An on/off button in the forehead of a toy robot, lit from underneath by a green lamp on the board. Heights are above the floor; x runs rearward from the body's axis.
- It moves upright in a hole 11.1 along x and 11.3 across, at x −37, through a curved frame 2 mm thick whose top is at about z 66.
- Ahead of about x −41 the frame is solid below the hole's rim; behind that the underside is free.
- Under it, on a board whose top is at z 47, is a switch: body 6 × 6 and 3.5 high, button top at z 52, closing after 0.25 mm and harmed by more than 0.5.
- It must not fall out when the toy is turned over, nor hold the switch down.
- A finger may press with 70 N.
- Quantity: 50,000 a year.

The lamp has to shine through, so the cap is translucent PC, injection moulded. It is 10.6 × 10.8 mm, which leaves 0.25 mm a side in the hole, with a roof 1.8 mm thick.

The switch lies some 12 mm below the frame. A stem of two crossed 1.2 mm webs bridges that, and lets light pass between its arms. A notch in its end straddles the switch, so the switch body guides the key. The notch widens by 2° toward the feet: it has 0.1 mm a side at its root and 0.15 mm at the top of the body. The four legs land on the board after 0.45 mm: past the switch's closing, short of harming it. At their feet they total 7.1 mm², so 70 N gives 10 MPa.

A flange 1 mm wide keeps the key captive. It runs only behind x −39, because the frame is solid in front. It rests 0.45 mm below the frame, so the frame never presses the key onto its switch.

CAD program (CadQuery, mm):

```python
"""Power key."""

import math
import cadquery as cq

BODY_R = 66
SEAM_Z = 28
DOME_H = 45
DOME_N = 2.14  # fullness of the dome; 2 is an ellipse
SEAM_DRAFT = 1.5
DRAFT = 0.7
KEY_CORNER_R = 0.5
BEZEL_SINK = 0.5
BEZEL_T = 2
KEY_T = 1.8
KEY_SKIRT = 1.3
FLANGE_W, FLANGE_T = 1, 1.2
KEY_PLAY = 0.45  # each key rests on its switch with its flange this far below its stop, so that none is held down
POWER_KEY = (-37, 5.3, 5.4, 2)
POWER_RISE = 0.2
STEM_W, STEM_T, STEM_PLAY, STEM_LEAD = 10, 1.2, 0.1, 0.3
KEY_BOARD_Z, BOARD_T = 45.4, 1.6
SWITCH_W = 6
SWITCH_H = 5
KEY_TRAVEL = 0.45  # until the legs land; the switch's silicone button takes up what is left after it has closed
STEM_Z = KEY_BOARD_Z + BOARD_T + SWITCH_H
POWER_SWITCH = (POWER_KEY[0], 0)


def tan(degrees):
    return math.tan(math.radians(degrees))


def grown(points, by, closed=True):
    """Points of an anticlockwise outline, moved outward."""
    out = []
    for k, (x, y) in enumerate(points):
        a, b = (points[k - 1], points[(k + 1) % len(points)]) if closed else (points[max(k - 1, 0)], points[min(k + 1, len(points) - 1)])
        run = math.dist(a, b)
        out.append((x + by * (b[1] - a[1]) / run, y - by * (b[0] - a[0]) / run))
    return out


def meridian(offset):
    """The dome's outline as (radius, height), from the seam to the crown."""

    def point(turn):
        reach = (abs(math.cos(turn)) ** DOME_N + abs(math.sin(turn)) ** DOME_N) ** (-1 / DOME_N)
        rise = DOME_H * reach * math.sin(turn)
        return (BODY_R - rise * tan(SEAM_DRAFT)) * reach * math.cos(turn), SEAM_Z + rise

    turns = [k * math.pi / 20 for k in range(1, 10)]
    middle = [grown([point(t + d) for d in (-0.01, 0, 0.01)], offset, False)[1] for t in turns]
    return [(BODY_R + offset, SEAM_Z), *middle, (0, SEAM_Z + DOME_H + offset)]


def skin(offset=0.0):
    """The dome above the seam, larger or smaller by offset."""
    return (
        cq.Workplane("XZ")
        .spline([(-r, z) for r, z in meridian(offset)], tangents=[(tan(SEAM_DRAFT), 1), (1, 0)])
        .lineTo(0, SEAM_Z)
        .close()
        .revolve(360, (0, 0), (0, 1))
    )


def skin_z(x, y, offset=0.0):
    """Height of the dome over a point of the floor."""
    r, rows = math.hypot(x, y), meridian(offset)
    return next((b[1] + (a[1] - b[1]) * (r - b[0]) / (a[0] - b[0]) for a, b in zip(rows, rows[1:]) if r >= b[0]), rows[-1][1])


def rib(x, y, w, d, z0, z1, draft):
    """A rib of that plan at z0, which widens toward z1 by the draft."""
    h = abs(z1 - z0)
    more, up = h * tan(draft), math.copysign(1, z1 - z0)
    base = cq.Plane(origin=(x, y, z0), xDir=(1, 0, 0), normal=(0, -up, 0))
    return cq.Workplane(base).wedge(w, h, d, -more, -more, w + more, d + more, centered=(True, False, True))


def key_outline(x, a, b, n, count=24):
    turns = [2 * math.pi * (k + 0.5) / count for k in range(count)]
    reach = [(abs(math.cos(t)) ** n + abs(math.sin(t)) ** n) ** (-1 / n) for t in turns]
    return [(x + a * r * math.cos(t), b * r * math.sin(t)) for t, r in zip(turns, reach)]


def key_prism(outline, by, z0=42, z1=78):
    """An upright prism round a key's outline, larger by so much at the skin; it widens downward by the draft."""
    level = skin_z(*(sum(p[k] for p in outline) / len(outline) for k in (0, 1)))
    steps = list(range(len(outline) + 1))
    rings = [
        cq.Edge.makeSpline(
            [cq.Vector(x, y, z) for x, y in grown(outline, by + (level - z) * tan(DRAFT))],
            periodic=True,
            parameters=steps,
        )
        for z in (z0, z1)
    ]
    return cq.Workplane(obj=cq.Solid.makeLoft([cq.Wire.assembleEdges([ring]) for ring in rings], True))


def stem(x, y):
    """Two crossed webs with a notch for the switch."""
    foot, half = KEY_BOARD_Z + BOARD_T + KEY_TRAVEL, SWITCH_W / 2 + STEM_PLAY
    mouth = half + (STEM_Z - foot - 1) * tan(2)
    return (
        rib(x, y, STEM_W, STEM_T, foot, 80, 0.5)
        .union(rib(x, y, STEM_T, STEM_W, foot, 80, 0.5))
        .edges(cq.selectors.BoxSelector((x - STEM_T, y - STEM_T, foot), (x + STEM_T, y + STEM_T, 80)))
        .fillet(KEY_CORNER_R)
        .cut(rib(x, y, 2 * half, 2 * half, STEM_Z, foot, 2))
        .cut(rib(x, y, 2 * mouth, 2 * mouth, foot + 1, foot, math.degrees(math.atan(STEM_LEAD))))
    )


def cap(outline, top, roof, flange, bottom, stems, round_by):
    """A hollow key: outline, the solids that bound its top and its roof inside, its flange, the solid that bounds its bottom, and its stems."""
    hollow = key_prism(outline, -KEY_SKIRT, z0=41).intersect(roof).cut(stems)
    return (
        key_prism(outline, 0)
        .intersect(top)
        .faces()
        .sort(lambda f: -f.BoundingBox().zlen)[0]
        .edges()
        .filter(lambda e: e.BoundingBox().zmin > 44)
        .fillet(round_by)
        .union(flange)
        .cut(bottom.cut(stems))
        .cut(hollow)
    )


under = -BEZEL_SINK - BEZEL_T - KEY_PLAY
outline = key_outline(*POWER_KEY)
flange = (
    key_prism(outline, FLANGE_W)
    .intersect(skin(under))
    .intersect(cq.Workplane(origin=(POWER_KEY[0] - 2, 0, 40)).box(2 - POWER_KEY[0], 40, 40, centered=(False, True, False)))
)

result = cap(outline, skin(POWER_RISE), skin(POWER_RISE - KEY_T), flange, skin(under - FLANGE_T), stem(*POWER_SWITCH), 0.5)
```
